A take-out robot's 4.2 m beam is bolted to a welded pedestal, and this piece is the seat between them; 300 are needed a year. With y = 0 at the middle of the pedestal's foot, it joins two upright 8 mm steel side plates, 146 mm apart inside, whose top edges run from y = -1,085 to 85. Above, it meets the beam's flat pad on ten M12 screws at x = ±50 and y = -1,030, -720, -330, -115 and 50, put in from below, and holds two locating pins with 6 mm shanks at x = 0, y = -1,010 and 45, while the beam (about 250 kg with its fittings, centred at y = -1,950) and a 159 kg carriage that runs out to y = -3,690 load it over and over in an oily press shop.

The seat has to be weldable to the sides and flat under the beam, so it is S235 plate, laser-cut and then faced, drilled and reamed on the stress-relieved pedestal. Welding will pull it, so it starts 5 mm thicker than its finished 10 mm.

It is 180 mm wide. The sides measure 162 mm over their outer faces, which leaves a 9 mm land along each for an outer fillet. Inside, an M12 head at x = 50 ends at 59 and the side begins at 73, so there is room for a fillet there too.

Tipping about the front edge, the overhanging weights put only about 1.2 kN on each rearmost screw, because the rows spread over 1,080 mm. Four windows, 110 mm wide with 20 mm corners, take out 6 kg and leave solid bands, 85 to 110 mm long, at the screw rows. The pin holes are reamed to 5.98 mm for a press fit. They and the milled face under the beam stay unpainted; the rest is painted white with the pedestal.

CAD program (CadQuery, mm):

```python
"""Pedestal top."""

import cadquery as cq


def grid(us, vs):
    return [(u, v) for u in us for v in vs]


def pair(half, middle=0):
    return (middle - half, middle + half)


CLEAR = {3: 3.4, 4: 4.5, 5: 5.5, 6: 6.6, 8: 9, 10: 11, 12: 13.5}  # ISO 273, medium
BEAM_PIN_SHANK = 6
PIN_PRESS = 0.02
LEAD_IN = 0.5
FOOT_W = 180
SEAT_Y = (-1095, 90)
SEAT_T = 10
SEAT_ROWS, SEAT_BAND, SEAT_WINDOW_W = (-1030, -720, -330, -115, 50), 90, 110
SEAT_BOLTS = grid(pair(50), SEAT_ROWS)
SEAT_DOWELS = [(0, -1010), (0, 45)]


def seat_windows(thick):
    windows = cq.Workplane("XY")
    for front_row, back_row in zip(SEAT_ROWS, SEAT_ROWS[1:]):
        window = (
            cq.Workplane("XY")
            .center(0, (front_row + back_row) / 2)
            .rect(SEAT_WINDOW_W, back_row - front_row - SEAT_BAND)
            .extrude(thick)
            .edges("|Z")
            .fillet(20)
        )
        windows = windows.add(window)
    return windows.combine()


def make_pedestal_top():
    dowel_d = BEAM_PIN_SHANK - PIN_PRESS
    return (
        cq.Workplane("XY")
        .center(0, sum(SEAT_Y) / 2)
        .rect(FOOT_W, SEAT_Y[1] - SEAT_Y[0])
        .extrude(SEAT_T)
        .edges("|Z")
        .fillet(3)
        .cut(seat_windows(SEAT_T))
        .faces(">Z")
        .workplane(origin=(0, 0, SEAT_T))
        .pushPoints(SEAT_BOLTS)
        .hole(CLEAR[12])
        .faces(">Z")
        .workplane(origin=(0, 0, SEAT_T))
        .pushPoints(SEAT_DOWELS)
        .cskHole(dowel_d, dowel_d + 2 * LEAD_IN, 90)
    )


result = make_pedestal_top()
```
